A router of about 430 kg, with up to 150 kg of work on it, stands on four screw-adjusted feet, and this part joins one of them to the steel frame. The frame's own foot is a steel block 40 mm high with a vertical face; the adjuster's M16 stud stands 25 mm from that face, its thread is 52 mm long above the pad, and a lock nut 14.8 mm high must sit on top. A frame tube passes 99 mm above the block's underside, and a spanner must still reach the nut. Allow 10 mm of adjustment, and 2.9 kN on one stud when the machine rocks on two feet. We need 1200 a year for a dusty workshop floor.

The stud sets the height: 52 mm of thread, less 14.8 for the nut and 10 for adjustment, leaves 27 mm. I take 25 mm, which gives the M16 thread over one and a half diameters of engagement and leaves 12 mm to adjust.

The part is a block of S235 flat bar, sawn 45 x 50 x 25, drilled and tapped right through in the middle. S235 welds straight to the frame's foot. The 50 mm length centres the stud 25 mm from the welded face.

At that face the load bends the block with 2.9 kN x 25 mm = 72 N m. On a section 45 wide and 25 high that is about 15 MPa, so the weld has an easy job. The 45 mm width leaves 14.5 mm of steel on each side of the thread. Nothing needs milling, since the nut seats on the bar's rolled face.

CAD program (CadQuery, mm):

```python
"""Levelling lug. Welded to the foot, under the side sill, where a spanner reaches the stud and its lock nut."""

import cadquery as cq

PAD_LUG = (45, 50, 25)

lug = (
    cq.Workplane("XY")
    .box(*PAD_LUG, centered=(True, True, False))
    .faces(">Z")
    .workplane(origin=(0, 0, PAD_LUG[2]))
    .hole(16)
)

result = lug
```
